Design the cover of a 230 V bench heater, within 310 x 225 mm. Datum: centre of the base plate's top face; x right, y rearward, z up. The plate is 280 x 194 mm.

- M4 studs, 8 mm long, rise from shoulders at z = 80, at (-101, ±77), (38, ±77), (129.5, ±50). They are the ends of six loose hexagon spacers, 80 mm long, which are screwed into the cover first and then held by screws through the plate.
- Front: controller, cut-out 68 +0.7 mm square, at x = 89.5; rocker, cut-out 22 x 28.5 mm, at x = -80; both at z = 40.5.
- Rear: mains inlet, 27.5 x 32 mm with a 31 x 36 flange, for a 2 mm panel, at x = 94, z = 54.
- Top: a hot frame, 180 x 122 mm, centred at x = -44, its underside at z = 91. Its skirt, 170 x 112 mm, passes down through the cover. It moves 0.7 mm each way and rests on a sponge 5 mm wide, squeezed to 3.5 mm.

Warm air leaves at the rear. 2,000 a year.

Mains parts inside call for a flame-rated plastic, and the many openings for moulding: PC-ABS V0, one cavity, with slides for front and rear. Walls are 2.5 mm, with 2° draft front and back and 1° at the sides. It measures 282 x 196 x 91 mm.

The studs meet bosses only 8.5 mm tall under the top, each with a 5 mm hole for a brass insert. Bosses down to the base would be 88.5 mm long, hard to core and prone to sink marks.

Round the frame, a recess 3.5 mm deep forms the ledge for the sponge. The recess and the opening inside it are each 1.4 mm larger than the frame and its skirt, so the frame can move. Left of the recess only 4.7 mm remains to the cover's side, too little for two walls with a gap between them. That rim is solid, nearly twice as thick as the walls, and may show a sink mark: look for it on the first mouldings.

The rear wall is thinned from outside to 2 mm for the inlet's snaps. Fifteen slots let air out. Three ribs, 10 mm high, stiffen the top beside the frame; at 1.5 mm thick they limit sink.

The part in build123d (millimetres):

```python
"""Housing."""

import math
from build123d import *

SLOT_L, SLOT_W, SLOT_PITCH = 24, 3, 8  # vents in the rear wall
WIDTH, DEPTH, HEIGHT, WALL = 282, 196, 91, 2.5
FRONT_DRAFT, SIDE_DRAFT, BEVEL_H, BEVEL_D, EDGE_R = 2, 1, 11, 8.5, 3
BOSS_D = 9
BOSS_DRAFT = 1
BOSS_HOLE = 9
INSERT_D = 5
BOSSES = [(x, side * y) for x, y in ((-101, 77), (38, 77), (129.5, 50)) for side in (-1, 1)]
PILLAR_L = 80
RIBS, RIB_T, RIB_H, RIB_DRAFT = (47.5, 78, 106), 1.5, 10, 0.5  # under the top beside the frame
CONTROLLER_X, PANEL_Z, CONTROLLER_CUT = 89.5, 40.5, (68.3, 68.3)  # IEC 61554 cut-out, 68 +0.7
SWITCH_X, SWITCH_CUT = -80, (22, 28.7)  # the rocker's cut-out, 22 x 28.5 with room for the moulding's scatter
FRONT_CUTS = [(CONTROLLER_X, CONTROLLER_CUT), (SWITCH_X, SWITCH_CUT)]
INLET_X, INLET_Z, INLET_CUT, INLET_PANEL, INLET_SEAT = 94, 54, (27.5, 32), 2, 5  # IEC 60320 C14
REAR_VENTS = (-30, 60, 15)  # x, height and count
WELL_X = -44
BEZEL_L = 180
BEZEL_W = 122
BEZEL_R = 2
SEAL_T = 5
SQUEEZE = 0.3
SKIRT_L, SKIRT_W = BEZEL_L - 2 * SEAL_T, BEZEL_W - 2 * SEAL_T  # stiffens the bezel and locates the seal
SKIRT_R = 2.2
BEZEL_PLAY = 0.7
RECESS = SEAL_T * (1 - SQUEEZE)
ON_FLOOR = (Align.CENTER, Align.CENTER, Align.MIN)


def tan(degrees):
    return math.tan(math.radians(degrees))


def drafted(length, width, radius, at, top, bottom, draft):
    """A rounded block from top to bottom that has its sizes at the height at, and narrows downward."""
    grow = (top - at) * tan(draft)
    with BuildPart() as block:
        with BuildSketch(Plane.XY.offset(top)):
            RectangleRounded(length + 2 * grow, width + 2 * grow, radius + grow)
        extrude(amount=bottom - top, taper=draft)
    return block.part


def form(inset, radius):
    """The housing's outer form, or with an inset the room inside it."""
    knee = HEIGHT - BEVEL_H
    low, high = DEPTH / 2 + 10 * tan(FRONT_DRAFT), DEPTH / 2 - knee * tan(FRONT_DRAFT)
    with BuildPart() as body:
        with BuildSketch(Plane.YZ):
            Polygon((-low, -10), (low, -10), (high, knee), (high - BEVEL_D, HEIGHT), (BEVEL_D - high, HEIGHT), (-high, knee), align=None)
            if inset:
                offset(amount=-inset, kind=Kind.INTERSECTION)
        extrude(amount=WIDTH, both=True)
        with BuildSketch(Plane.XZ):
            Trapezoid(WIDTH - 2 * inset, 2 * HEIGHT, 90 - SIDE_DRAFT, align=(Align.CENTER, Align.MIN))
        extrude(amount=DEPTH, both=True, mode=Mode.INTERSECT)
        fillet(body.edges().filter_by(lambda edge: edge.center().Z > 1), radius)
    return body.part


def front_openings():
    with BuildSketch() as openings:
        for x, size in FRONT_CUTS:
            with Locations((x, PANEL_Z)):
                RectangleRounded(*size, 0.5)
    return openings.sketch


def rear_openings():
    """Vents and the inlet's cut-out"""
    with BuildSketch() as openings:
        with Locations((INLET_X, INLET_Z)):
            RectangleRounded(*INLET_CUT, 2)
        with Locations(REAR_VENTS[:2]):
            with GridLocations(SLOT_PITCH, 0, REAR_VENTS[2], 1):
                SlotOverall(SLOT_L, SLOT_W, rotation=90)
    return openings.sketch


def recess():
    """The bezel, the hot frame, floats over it; its floor is the ledge for the seal"""
    return Pos(WELL_X, 0) * drafted(BEZEL_L + 2 * BEZEL_PLAY, BEZEL_W + 2 * BEZEL_PLAY, BEZEL_R + BEZEL_PLAY, HEIGHT, HEIGHT, HEIGHT - RECESS, SIDE_DRAFT)


def front(x, z, out=0):
    """A place on the housing's front wall, with y up the wall and z out of it."""
    return Pos(0, -DEPTH / 2) * Rot(90 - FRONT_DRAFT, 0, 0) * Pos(x, z, out)


def rear(x, z, out=0):
    return Rot(0, 0, 180) * front(-x, z, out)


with BuildPart() as ribs:
    with BuildSketch(Plane.XY.offset(HEIGHT - WALL)):
        with Locations(*[(x, 0) for x in RIBS]):
            Rectangle(RIB_T, DEPTH)
    extrude(amount=-RIB_H, taper=RIB_DRAFT)
    with BuildSketch(Plane.XY.offset(HEIGHT - WALL)):  # the wall follows the recess, and runs into the left side
        with Locations((WELL_X + BEZEL_L / 2 + BEZEL_PLAY + WALL, 0)):
            Rectangle(WIDTH, BEZEL_W + 2 * (BEZEL_PLAY + WALL), align=(Align.MAX, Align.CENTER))
    extrude(amount=-RECESS, taper=SIDE_DRAFT)
with BuildPart() as housing:
    add(form(0, EDGE_R))
    add(form(WALL, 1) - ribs.part, mode=Mode.SUBTRACT)
    bosses, high = Locations(*[(x, y, PILLAR_L) for x, y in BOSSES]), HEIGHT - WALL - PILLAR_L  # for the inserts
    with bosses:
        Cone(BOSS_D / 2, BOSS_D / 2 + high * tan(BOSS_DRAFT), high, align=ON_FLOOR)
    fillet(housing.edges(Select.LAST).filter_by(GeomType.CIRCLE).group_by(Axis.Z)[-1], 0.8)
    with bosses:
        Cylinder(INSERT_D / 2, BOSS_HOLE, align=ON_FLOOR, mode=Mode.SUBTRACT)
    add(recess(), mode=Mode.SUBTRACT)
    with BuildSketch(Plane.XY.offset(HEIGHT - RECESS)):  # the opening for the frame's skirt
        with Locations((WELL_X, 0)):
            RectangleRounded(SKIRT_L + 2 * BEZEL_PLAY, SKIRT_W + 2 * BEZEL_PLAY, SKIRT_R)
    extrude(amount=-WALL, mode=Mode.SUBTRACT)
    with BuildSketch(Plane.XZ.offset(DEPTH / 2)):
        add(front_openings())
    extrude(amount=-3 * WALL, mode=Mode.SUBTRACT)
    with BuildSketch(Plane.XZ.offset(-DEPTH / 2)):
        add(rear_openings())
    extrude(amount=3 * WALL, mode=Mode.SUBTRACT)
    with BuildSketch(Plane(rear(INLET_X, INLET_Z, INLET_PANEL - WALL))):  # thins the wall for the inlet's snaps
        RectangleRounded(INLET_CUT[0] + INLET_SEAT, INLET_CUT[1] + INLET_SEAT, 2)
    extrude(amount=WALL, dir=(0, 1, 0), mode=Mode.SUBTRACT)

result = housing.part
```
